One of these caps each end of every wound tooth in a 200 V motor's stator: 720,000 a year. z = 0 is the end of the steel stack, z points away from it, and x is the distance from the motor's axis.
- The tooth is 6.4 mm wide from x 22.2 to 32.8. Over its last 2.5 mm the steel is set back 0.83 mm round the slots. A 2 mm hole lies at x 33.5.
- An aramid paper liner, 0.2 mm thick, parts the coil from the steel in each slot. On the tooth and its shoe it ends with the stack, over whatever fills the set-back. On the yoke, and where it folds over the coil, it stands out 2.5 mm at both ends.
- The coil, of 0.71 mm wire, builds up 2.3 mm at x 22.4 and 5.0 mm at x 32.6. It must not slip off either end.
- The surface path from copper to steel must be at least 2 mm.
- The stator's bore has a radius of 20.5 mm, and the next tooth stands 30° away.
- At one end, two 0.8 × 8 mm pins at x 34, y ±3.8 take the coil's tails and a 1.6 mm circuit board, which rests clear of the coil.
- Windings may reach 130 °C.

At 130 °C beside live copper I choose flame-retardant glass-filled PBT. It is injection moulded, and the mould parts at the face that lies on the stack.

The wire runs over a drum 1.2 mm high with edges rounded to 1 mm, so it isn't bent sharply over the steel. The coil then stands 3.5 mm high at its inner end and 6.2 mm at its outer. The cheeks are 4.4 and 6.8 mm high and hold it at both. The outer cheek is also the board's seat, 0.6 mm above the copper.

A skirt 0.8 mm thick reaches 2.5 mm into each slot, in the room where the steel is set back. It makes the long surface path and lies flush with the full-width steel beyond it. The liner lies over both, so from the copper the path runs 0.2 mm round the paper's end and 2.5 mm back along the skirt: 2.7 mm, where 2 mm is needed.

A tapered peg locates the cap in the 2 mm hole. The pins press into holes that start 1.2 mm above the stack, so they stand 0.8 mm through the board for soldering. Two notches lead the tails to them.

The model, in CadQuery:

```python
"""Tooth insulator. Caps one end of a tooth: a drum between two cheeks that stand above the coil, a skirt into each slot, a peg, and seats for two pins and the link board."""

import math
import cadquery as cq

STATOR_BORE = 41
TOOTH_W, TOOTH_ROOT, YOKE_FACE = 6.4, 22.2, 32.8  # the flanks run between these two distances from the axis
SHOE = (21, 4.7)  # the back corner of the pole shoe
PEG_AT, PEG_D, PEG_L = 33.5, 2, 2
SKIRT_T = 0.8
SKIRT_L = 2.5
LINER_T = 0.2
DRUM_H, INNER_CHEEK_H, OUTER_CHEEK_H, PIN_SEAT_H = 1.2, 4.4, 6.8, 4.5  # the coil stands 3.5 high at the inner cheek and 6.2 at the outer
CHEEK_IN, INNER_CHEEK_W, OUTER_CHEEK_W, OUTER_CHEEK_T = 20.6, 10.6, 17.1, 1
PIN_BLOCK_OUT, PIN_BLOCK_W, PIN_NOTCH_W = 35.3, 12.4, 2
PIN_AT = (34, 3.8)
PIN_D = 0.8
PIN_FOOT = 1.2
MOULD_DRAFT = 1


def slope(angle):
    return math.tan(math.radians(angle))


def pin_cone(diameter, depth, draft):
    """A core pin that is this wide at z = 0 and narrows toward z = depth, which may be negative."""
    return cq.Solid.makeCone(
        diameter / 2,
        diameter / 2 - abs(depth) * slope(draft),
        abs(depth),
        cq.Vector(0, 0, 0),
        cq.Vector(0, 0, 1 if depth > 0 else -1),
    )


SLOT_SIDE = [SHOE, (TOOTH_ROOT, TOOTH_W / 2), (YOKE_FACE, TOOTH_W / 2)]


def set_back(by):
    """The slot's side at the ends of the stack, where it makes room for a skirt this thick."""
    tip = SHOE[1] - 1.35 * by
    return [(STATOR_BORE / 2 - 2, tip), (SHOE[0] - 0.2 * by, tip), (TOOTH_ROOT - by / 2, TOOTH_W / 2 - by), (YOKE_FACE + by, TOOTH_W / 2 - by)]


COIL_FROM = TOOTH_ROOT + LINER_T
COIL_CORE = TOOTH_W / 2 + LINER_T
PINS = [(PIN_AT[0], side * PIN_AT[1]) for side in (-1, 1)]

wing = OUTER_CHEEK_W / 2

drum = (
    cq.Workplane("YZ", origin=(COIL_FROM - 0.3, 0, 0))
    .center(0, DRUM_H / 2)
    .rect(2 * COIL_CORE, DRUM_H)
    .extrude(YOKE_FACE - COIL_FROM + 0.6)
    .edges("|X and >Z")
    .fillet(DRUM_H - 0.2)
)

inner_cheek = (
    cq.Workplane("XY")
    .center(COIL_FROM / 2, 0)
    .rect(COIL_FROM, INNER_CHEEK_W)
    .extrude(INNER_CHEEK_H, taper=MOULD_DRAFT)
    .cut(cq.Workplane(obj=cq.Solid.makeCone(CHEEK_IN, CHEEK_IN + INNER_CHEEK_H * slope(MOULD_DRAFT), INNER_CHEEK_H)))
)

outer_cheek = (
    cq.Workplane("XY")
    .polyline([
        (YOKE_FACE, -wing),
        (YOKE_FACE + OUTER_CHEEK_T, -wing),
        (YOKE_FACE + OUTER_CHEEK_T, -PIN_BLOCK_W / 2),
        (PIN_BLOCK_OUT, -PIN_BLOCK_W / 2),
        (PIN_BLOCK_OUT, PIN_BLOCK_W / 2),
        (YOKE_FACE + OUTER_CHEEK_T, PIN_BLOCK_W / 2),
        (YOKE_FACE + OUTER_CHEEK_T, wing),
        (YOKE_FACE, wing),
    ])
    .close()
    .extrude(OUTER_CHEEK_H, taper=0.6)
)

skirts = (
    cq.Workplane("XY")
    .polyline([*set_back(SKIRT_T), (YOKE_FACE + SKIRT_T, wing), (YOKE_FACE, wing), *SLOT_SIDE[::-1], (STATOR_BORE / 2 - 2, SHOE[1])])
    .close()
    .extrude(-SKIRT_L)
    .mirror("XZ", union=True)
    .cut(cq.Workplane("XY").circle(CHEEK_IN).extrude(-SKIRT_L))
)

peg = cq.Workplane(obj=pin_cone(PEG_D - 0.06, -PEG_L, 2)).translate((PEG_AT, 0, 0))

# the coil's tails reach the pins through two notches
notches = (
    cq.Workplane("XY", origin=(0, 0, PIN_SEAT_H))
    .pushPoints(PINS)
    .rect(2 * PIN_NOTCH_W, PIN_NOTCH_W)
    .extrude(OUTER_CHEEK_H)
)
pin_holes = (
    cq.Workplane("XY", origin=(0, 0, PIN_FOOT))
    .pushPoints(PINS)
    .circle(PIN_D / 2 - 0.003)
    .extrude(PIN_SEAT_H)
)

result = (
    drum.union(inner_cheek)
    .union(outer_cheek)
    .union(skirts)
    .union(peg)
    .cut(notches)
    .cut(pin_holes)
)
```
